- Keeps loose cable cores (up to 1.3 mm thick) off a turning rim and a ball bearing in a robot's shoulder.
- Axis: that of the shoulder. Datum: the bearing's outer side face.
- Rim: 61 inside, 65 outside, ending at the datum. The bearing round it measures 65 x 80.
- The cores are tied down inside the rim and turn with it. They come out through its bore and loop on the far side of this part, in a space 73 across, to a clip on the arm's side plate.
- Support: a ledge in the arm's side plate, from 73 to 76 across, facing the bearing 1.0 from the datum.
- The plate turns 160° against the rim. Only the weight and spring of the cores press on the part.
- Must not chafe insulation. One per robot, 60 a year.

Only 1.0 mm lies between ledge and bearing, so the guard is a flat ring of 0.5 mm PET film. On tape 0.1 mm thick, that leaves 0.4 mm of running gap to the rim and the bearing.

It is 75.6 across, which drops into the 76 mm recess and rests on 1.3 mm of ledge all round, enough for a strip of tape. The hole is 60 across. The ring's edge therefore reaches 0.5 mm inside the rim's bore, and a core that leans outward meets the film before it meets the rim. At the hole the cores turn with the rim, so the film's edge slides along them. Nearer their clip they stay with the plate, and there the film's face keeps them off the turning rim and bearing.

PET insulates and is smooth against the cores. The free width of 6.5 mm is short enough for the film to carry their light pressure. For 60 a year, laser cutting needs no tool.

Square edges at the hole, with the hard bead that the laser leaves on them, would chafe the cores that slide there. Both edges of the hole are therefore rounded to R0.2. That leaves 0.1 mm of the film's thickness straight between them, so the hole stays 60 across. After cutting, the bead is scraped off and the edges are rounded with fine abrasive paper, before the ring is fitted.

The part in build123d (millimetres):

```python
"""Large cable guard."""

from dataclasses import dataclass
from functools import cache
from build123d import *

GUARD_T = 0.5
GUARD_EDGE = 0.2  # radius on both edges of the hole, where the cores slide; the laser's bead comes off first


@dataclass(frozen=True)
class Drive:
    name: str
    ratio: int
    face: float  # of the output flange
    cap_top: float
    body_d: float
    seal: tuple  # bore, outside, width, as for all bearings
    cross: tuple
    bearing: tuple
    rim: tuple  # the front rotor bearing's flange: across, thick
    idler: tuple
    link_holes: tuple  # circle, count
    dowels: tuple  # their circles in the link and in the flexspline
    nut: tuple  # thickness, pitch
    flex: tuple  # outside, length to the circular spline
    boss: tuple  # outside, bore, thickness
    flex_holes: tuple  # circle, count, thread, screw length
    spline: tuple  # outside, width
    spline_holes: tuple
    web: float
    shaft: tuple  # ends, bore
    rod: tuple  # outside, ends, bore
    motor: tuple  # stator, rotor, rotor's bore
    cup: tuple  # outside, bore, floor, length of the cable way
    cup_holes: tuple  # circle, thread, tapped depth
    brake: tuple  # outside, screw circle
    rows: int = 1  # of output bearings
    spline_grip: float = 7.5  # how far the spline screws reach into the housing

    cross_top = property(lambda g: g.cap_top - g.seal[2] - 2.5)
    cross_low = property(lambda g: g.cross_top - g.rows * g.cross[2])
    cap_low = property(lambda g: g.cross_top - 2)
    flex_top = property(lambda g: g.cross_low - g.nut[0])
    spigot_low = property(lambda g: g.flex_top - g.boss[2] + 0.5)
    spline_top = property(lambda g: g.flex_top - g.flex[1])
    spline_low = property(lambda g: g.spline_top - g.spline[1])
    spline_seat = property(lambda g: g.spline_low - g.spline_grip + g.spline_holes[3])
    spline_tap = property(lambda g: g.spline_grip + 1.1)
    hub_top = property(lambda g: g.spline_top + OLDHAM_L)
    web_low = property(lambda g: g.spline_low - g.web)
    web_top = property(lambda g: g.web_low + g.bearing[2] + 1)
    stator_top = property(lambda g: g.web_low - 0.5)
    cup_top = property(lambda g: g.stator_top - STATOR_L - 0.5)
    cup_floor = property(lambda g: g.cup_top - g.cup[2])
    cup_lip = property(lambda g: g.cup_floor + 1)
    rear_bearing = property(lambda g: g.cup_lip + WAVE_GAP)
    brake_low = property(lambda g: g.cup_floor - BRAKE_L)
    disc_low = property(lambda g: g.brake_low - 0.5 - DISC_T)
    shaft_low = property(lambda g: g.disc_low - SHAFT_NUT_T - 0.3)
    encoder_low = property(lambda g: g.brake_low - ENCODER_L)


LARGE = Drive("Large", ratio=100, face=58, cap_top=54, body_d=88, seal=(55, 63, 5), cross=(50, 66, 8), bearing=(17, 26, 5), rim=(28, 1), idler=(65, 80, 7),
              link_holes=(42, 8), dowels=(42, 32), nut=(4.5, 1), flex=(63, 24), boss=(40, 20, 4), flex_holes=(30, 8, 6, 16), spline=(85, 10),
              spline_holes=(75, 12, 4, 55), web=7, shaft=(15, 11), rod=(10, 9.5, 8), motor=(70, 42, 30), cup=(74, 61, 4, 11), cup_holes=(84, 4, 7.2),
              brake=(50, 43))  # strain wave size 25
STATOR_L = 22
BRAKE_L = 15
ENCODER_L = 6.3
DISC_T = 1.5
WAVE_GAP = 0.7
OLDHAM_L = 6
SHAFT_NUT_T = 2


@cache
def guard_outline(g):
    with BuildSketch() as outline:
        Circle(g.idler[1] / 2 - 2.2)
        Circle(g.cup[1] / 2 - 0.5, mode=Mode.SUBTRACT)
    return outline.sketch


@cache
def make_cable_guard(g):
    """Stuck on a ledge in the arm's side plate, it keeps the cores off the rim and the bearing, which turn over it.
    z = 0 is the face toward the ledge, and z runs toward the bearing. The brief's datum lies at z = 1.0, less the tape's thickness."""
    with BuildPart() as guard:
        extrude(guard_outline(g), GUARD_T, dir=(0, 0, 1))
        fillet(guard.edges().filter_by(GeomType.CIRCLE).sort_by(SortBy.RADIUS)[:2], GUARD_EDGE)
    return guard.part


result = make_cable_guard(LARGE)
```
